The body joins a wind turbine's generator, tail and yaw bearings. Zero is where the level rotor axis crosses the upright yaw axis; x points upwind.

- Below: two 72 mm bearings and their spacer, from 106 to 65 mm down, held by a DIN 472 circlip. Outside them, a rating plate takes two 2.5 × 5 mm drive rivets, 92 mm down and 55° to each side of -y.
- Front: the generator's face at x = 64, bore 144 mm, with a bearing shield at x = 72. Four M6 bolts on a 165 mm circle reach in 15.4 mm. A 3 mm dowel stands at radius 76, 7.5° from the top toward -y. The joint takes an O-ring.
- Rear: a 50 × 2 mm boom ends at x = -117; its upright M8 bolt stands in a 14 mm sleeve at x = -135.
- Inside: 34 mm slip rings on the yaw axis, up to 18 mm above zero. M5 screws at x = 26: two at y = ±52, 19.5 mm down, and one at y = -52, 25 mm up.

Loads: 500 N of wind, 105 N m of braking, 140 N m of bending when the head swings. Outdoors; 1,500 yearly.

Generator, tail and yaw bearings meet in a hollow shell that must be light and weatherproof. One gravity die casting in A356 does this, and 1,500 a year repays the die.

The shell widens from 50 mm at the boom to 155 mm at the generator, so its core draws out through that mouth. The wall is about 6 mm from the tail to the yaw axis, and thickens to about 10 mm at the generator's face. A 4 mm wall shuts the room off from the boom's spigot. That spigot is turned to 45.7 mm, 60 mm long, with a 14.1 mm cross hole for the sleeve.

The neck is 90 mm across, which leaves 9 mm round the bearings. Their seat is bored to 72.02 mm so they slide in, up to a shoulder where the bore narrows to 64 mm. The generator centres on a 143.96 mm spigot with an O-ring groove.

Four lugs rise smoothly from the shell to give the M6 threads depth. Ledges inside carry the M5 screws. Seats are machined, and the outside is powder coated.

The part in CadQuery (millimetres):

```python
"""Body. Its origin is where the rotor's axis crosses the mast's."""

import math
import cadquery as cq

SLIDE, SLIP = 0.02, 0.04
GLUE = 0.1
EDGE_BREAK = 0.5
LEAD_IN = 1
CAST_R = 2
YAW_BEARING = (35, 72, 17)
NECK_CLIP = (75, 64, 2.5, 2.65)
YAW_SEAT_H = -106
YAW_SPACER_L = 7
YAW_TOP_H = -40
YAW_UPPER_H = YAW_SEAT_H + YAW_BEARING[2] + YAW_SPACER_L
YAW_CLIP_H = YAW_UPPER_H + YAW_BEARING[2]
PHASES = 3
RING_L = 10
RING_GAP = 7
RING_PITCH = RING_L + RING_GAP
RING_HS = [YAW_TOP_H + RING_GAP + RING_L / 2 + k * RING_PITCH for k in range(PHASES)]
EARTH_RING_H = YAW_TOP_H - RING_L
WIPER_HS = [*RING_HS, EARTH_RING_H + RING_L / 2]
WIPERS = len(WIPER_HS)
HOLDER_X = 26
HOLDER_SPAN = 104
HOLDER_H = sum(WIPER_HS) / WIPERS
HOLDER_YS = (-HOLDER_SPAN / 2, HOLDER_SPAN / 2)
BOND = (HOLDER_YS[0], 25)  # y and height of the body's earth screw
LEDGES = [*((y, HOLDER_H) for y in HOLDER_YS), BOND]
HOUSING_X = 64
HOUSING_D = 152
FINS = 24
SEAT_D = 144
DOWEL_D = 3
DOWEL_L = 10
DOWEL_ANGLE = 90 + 180 / FINS
TIE_BOLTS, TIE_PCD, TIE_D = 4, 165, 6
SPIGOT_L, SPIGOT_BORE = 8, 135
ORING_ROOT = 140.8
ORING_GROOVE = 2.5
BODY_ROWS = [
    (-117, 25, 0, 12), (-100, 35, 0, 12), (-80, 45.5, 0, 12), (-60, 54.5, 0, 12), (-40, 62, 0, 12), (-20, 67.5, 0, 12), (-4, 71, 0, 12),
    (7, 72.5, 1, 13), (23, 74.5, 9, 16), (42, 76.3, 11, 20), (HOUSING_X, 77.5, 13, 24),
]
BODY_SECTION_POINTS = 96
NECK_D, NECK_H, NECK_BLEND, NECK_EDGE_R = 90, -113, 5, 1.5
NECK_SEAT_D, SPIGOT_D = YAW_BEARING[1] + SLIDE, SEAT_D - SLIP
BODY_WALL, BODY_END_WALL, BODY_FLOOR_H, NECK_OPENING, NECK_TOP_H = 6, 4, -60, 64, -47
BODY_END_R, LEDGE_W, LEDGE_L, CORE_DRAFT = 5, 12, 20, 1.5
PLATE_H = -92
PLATE_T = 0.5
PLATE_RIVET_ANGLE = 55
RIVET_D, RIVET_L = 2.5, 5
SHIELD_X = HOUSING_X + SPIGOT_L
BOOM_D, BOOM_BOLT_IN = 50, 18
BOOM_SPIGOT_D = 45.7
BOOM_SPIGOT_L = 60
TAIL_BORE = 38
TAIL_MOUTH = 40.6
BOOM_X = BODY_ROWS[0][0]
TAIL_X = BOOM_X - BOOM_SPIGOT_L
BOOM_BOLT_X = BOOM_X - BOOM_BOLT_IN
BOOM_SLEEVE_D = 14
TIE_HOLE = (TIE_D, 5, 17.5, 21)
HOLDER_HOLE = (5, 4.2, 13, 16)


def about_x(points):
    """A piece that is round about x, from half its section: (x, radius)."""
    return cq.Workplane("XY").polyline(points).close().revolve(360, (0, 0, 0), (1, 0, 0))


def about_z(points):
    """A piece that is round about z, from half its section: (radius, z)."""
    return cq.Workplane("XZ").polyline(points).close().revolve(360, (0, 0, 0), (0, 1, 0))


def polar(radius, angle):
    return radius * math.cos(math.radians(angle)), radius * math.sin(math.radians(angle))


def around(count, first=0):
    return [first + k * 360 / count for k in range(count)]


def faired(rows, steps, between):
    """The rows and others between them, on curves that pass through them without overshoot."""
    rates = [[(v - u) / step for u, v in zip(a, b)] for a, b, step in zip(rows, rows[1:], steps)]
    slopes = [rates[0], *([2 * p * q / (p + q) if p * q > 0 else 0 for p, q in zip(a, b)] for a, b in zip(rates, rates[1:])), rates[-1]]
    out = []
    for k, step in enumerate(steps):
        for t in (i / (between + 1) for i in range(between + 1)):
            out.append([
                (1 + 2 * t) * (1 - t) ** 2 * a + t * (1 - t) ** 2 * step * p + t * t * (3 - 2 * t) * b + t * t * (t - 1) * step * q
                for a, b, p, q in zip(rows[k], rows[k + 1], slopes[k], slopes[k + 1])
            ])
    return [*out, rows[-1]]


def tapped_hole(thread, tap_drill, thread_depth, drill_depth):
    """The room of a blind tapped hole, from z = 0 downward."""
    return about_z([
        (0, 0), (thread / 2, 0), (thread / 2, -thread_depth), (tap_drill / 2, -thread_depth),
        (tap_drill / 2, -drill_depth), (0, -drill_depth - 0.3 * tap_drill),
    ]).val()


def body_section(x, radius, lug, spread):
    """A circle with four lugs that rise out of it in waves."""
    points = []
    for angle in around(BODY_SECTION_POINTS, 45):
        off = abs((angle + 45) % 90 - 45)
        rise = lug * math.cos(math.pi / 2 * min(off / spread, 1)) ** 2
        points.append(cq.Vector(x, *polar(radius + rise, angle)))
    return cq.Wire.assembleEdges([cq.Edge.makeSpline(points, periodic=True, parameters=list(range(len(points) + 1)))])


def meets_wall(edge):
    """Whether a ledge's edge runs along the wall, clear of the ledge's inner corners."""
    return all(p.x < HOLDER_X - 1 or abs(p.y) > HOLDER_SPAN / 2 + 1 for p in (edge.startPoint(), edge.endPoint()))


def body_room():
    """The cored inside, which draws out toward the generator."""
    wall = [(x + 2, radius - BODY_WALL) for x, radius, *_ in BODY_ROWS[1:6]] + [(5, SPIGOT_BORE / 2 - 1.8)]
    room = (
        cq.Workplane("XY")
        .moveTo(BOOM_X + BODY_END_WALL, BOOM_D / 2 - 4.5)
        .spline(wall, includeCurrent=True)
        .lineTo(SHIELD_X, SPIGOT_BORE / 2)
        .lineTo(SHIELD_X, 0)
        .lineTo(BOOM_X + BODY_END_WALL, 0)
        .close()
        .revolve(360, (0, 0, 0), (1, 0, 0))
        .faces("<X")
        .edges()
        .fillet(BODY_END_R)
    )
    # Floor over the yaw bearings
    floor = (
        cq.Workplane("XZ", origin=(0, NECK_D, 0))
        .polyline([
            (-NECK_D / 2, BODY_FLOOR_H + 1.2), (NECK_D / 2, BODY_FLOOR_H - 1.2),
            (NECK_D / 2 + 3, -NECK_D), (-NECK_D / 2, -NECK_D),
        ])
        .close()
        .extrude(2 * NECK_D)
        .edges(cq.selectors.NearestToPointSelector((NECK_D / 2, 0, BODY_FLOOR_H - 1.2)))
        .fillet(3)
    )
    room = room.cut(floor).edges("<Z").fillet(CAST_R)
    # Ledges for the wiper holder and the earth screw
    ledges = (
        cq.Workplane("ZY", origin=(HOLDER_X, 0, 0))
        .pushPoints([(h, y + math.copysign(LEDGE_L / 2, y)) for y, h in LEDGES])
        .slot2D(LEDGE_L + LEDGE_W, LEDGE_W, 90)
        .extrude(HOLDER_X - BOOM_X, taper=-CORE_DRAFT)
    )
    room = room.cut(ledges)
    edges = []
    for y, h in LEDGES:
        near = cq.selectors.BoxSelector((BOOM_X, 0, h - LEDGE_W), (HOLDER_X + 1, 2 * y, h + LEDGE_W), boundingbox=True)
        edges += [edge for edge in room.edges(near).vals() if meets_wall(edge)]
    return room.newObject(edges).fillet(CAST_R)


def body_outside():
    steps = [b[0] - a[0] for a, b in zip(BODY_ROWS, BODY_ROWS[1:])]
    shell = cq.Solid.makeLoft([body_section(*row) for row in faired(BODY_ROWS, steps, 2)])
    neck = (
        cq.Workplane("XY", origin=(0, 0, NECK_H))
        .circle(NECK_D / 2)
        .extrude(-40 - NECK_H)
        .faces("<Z")
        .edges()
        .fillet(NECK_EDGE_R)
    )
    body = cq.Workplane(obj=shell).union(neck)
    seam = [edge for edge in body.edges("%BSPLINE").vals() if edge.Center().z < -40]
    return body.newObject(seam).fillet(NECK_BLEND)


def tail_room():
    """The core of the boom's spigot."""
    room = about_x([(TAIL_X, 0), (TAIL_X, TAIL_MOUTH / 2), (BOOM_X, TAIL_BORE / 2), (BOOM_X, 0)])
    return room.faces(">X").edges().fillet(CAST_R)


boom, spigot = BOOM_SPIGOT_D / 2, SPIGOT_D / 2
body = (
    body_outside()
    .union(about_x([(BOOM_X, 0), (BOOM_X, boom), (TAIL_X + 2, boom), (TAIL_X, boom - LEAD_IN), (TAIL_X, 0)]))
    .union(about_x([
        (HOUSING_X, 0), (HOUSING_X, spigot), (SHIELD_X - EDGE_BREAK, spigot), (SHIELD_X, spigot - EDGE_BREAK), (SHIELD_X, 0),
    ]))
    .cut(body_room())
    .cut(tail_room())
    .cut(cq.Workplane("XY", origin=(BOOM_BOLT_X, 0, -BOOM_D / 2)).circle((BOOM_SLEEVE_D + GLUE) / 2).extrude(BOOM_D))
)

# Seat for two 6207 bearings, DIN 472 groove
seat = NECK_SEAT_D / 2
body = body.cut(about_z([
    (0, NECK_H), (seat + LEAD_IN, NECK_H), (seat, NECK_H + LEAD_IN), (seat, YAW_CLIP_H),
    (NECK_OPENING / 2, YAW_CLIP_H), (NECK_OPENING / 2, NECK_TOP_H), (0, NECK_TOP_H),
]))
body = body.cut(
    cq.Workplane("XY", origin=(0, 0, YAW_SEAT_H - NECK_CLIP[3]))
    .circle(NECK_CLIP[0] / 2)
    .circle(NECK_OPENING / 2)
    .extrude(NECK_CLIP[3])
)
body = body.cut(
    cq.Workplane("YZ", origin=(HOUSING_X + (SPIGOT_L - ORING_GROOVE) / 2, 0, 0))
    .circle(SEAT_D / 2 + 1)
    .circle(ORING_ROOT / 2)
    .extrude(ORING_GROOVE)
)

tie_hole, holder_hole = tapped_hole(*TIE_HOLE), tapped_hole(*HOLDER_HOLE)
body = body.cut(
    cq.Workplane("YZ", origin=(HOUSING_X, 0, 0))
    .polarArray(TIE_PCD / 2, 0, 360, TIE_BOLTS)
    .eachpoint(lambda loc: tie_hole.moved(loc), True)
)
body = body.cut(
    cq.Workplane("YZ", origin=(HOLDER_X, 0, 0))
    .pushPoints(LEDGES)
    .eachpoint(lambda loc: holder_hole.moved(loc), True)
)
body = body.cut(
    cq.Workplane("YZ", origin=(HOUSING_X, 0, 0))
    .moveTo(*polar(HOUSING_D / 2, DOWEL_ANGLE))
    .circle(DOWEL_D / 2)
    .extrude(-DOWEL_L / 2)
)
for side in (-1, 1):
    rivet = cq.Workplane("YZ", origin=((NECK_D + GLUE) / 2 + PLATE_T, 0, PLATE_H)).circle(RIVET_D / 2).extrude(-RIVET_L - 1)
    body = body.cut(rivet.rotate((0, 0, 0), (0, 0, 1), 270 + side * PLATE_RIVET_ANGLE))

result = body
```
